Design the bearing on which a connecting link turns at its crank. The link is a steel plate 1 mm thick with a 3.2 mm hole. Measured from the crank wheel's flat face, the plate lies between 1 and 2 mm. An M2 screw with a 4 mm head goes through your part into the wheel and must be fully tightened, while the link stays free.

The link pushes and pulls with up to 4 N at 1,500 rpm. A finger against it can add 10 N along the screw's axis. The pivot gets a drop of light oil every two running hours and must not squeal in between. There are two in each engine, so 10,000 a year.

The screw has to clamp something solid that is slightly longer than the link is thick. So the sleeve has a 1.2 mm shank inside a 1 mm link, which leaves 0.2 mm of side play however tight the screw is.

A flange 0.9 mm thick and 5 mm across stands against the wheel and keeps the link off its face. It also takes the sideways push. On the other side the screw's 4 mm head overlaps the 3.2 mm hole and retains the link.

The shank is 3.16 mm, with 0.04 mm of play in the hole. Its pressure is 4 / (3.16 × 1) = 1.3 MPa at 0.25 m/s, which is light duty for sintered bronze. I choose that material because its pores hold oil between servicings. The sleeve is turned from oil-filled bar. A 2.1 mm bore clears the screw and leaves a wall of about 0.5 mm.

The part in CadQuery (millimetres):

```python
"""Crank sleeve. Longer than the link is thick, so the screw clamps the sleeve and the link runs free."""

import cadquery as cq

CLEAR = {2: 2.1, 3: 3.4, 4: 4.5}
SLEEVE_D, SLEEVE_L, SLEEVE_FLANGE_D, SLEEVE_FLANGE = 3.16, 1.2, 5, 0.9

result = (
    cq.Workplane("XY")
    .circle(SLEEVE_FLANGE_D / 2)
    .extrude(SLEEVE_FLANGE)
    .faces(">Z")
    .workplane()
    .circle(SLEEVE_D / 2)
    .extrude(SLEEVE_L)
    .faces(">Z")
    .workplane()
    .hole(CLEAR[2])
)
```
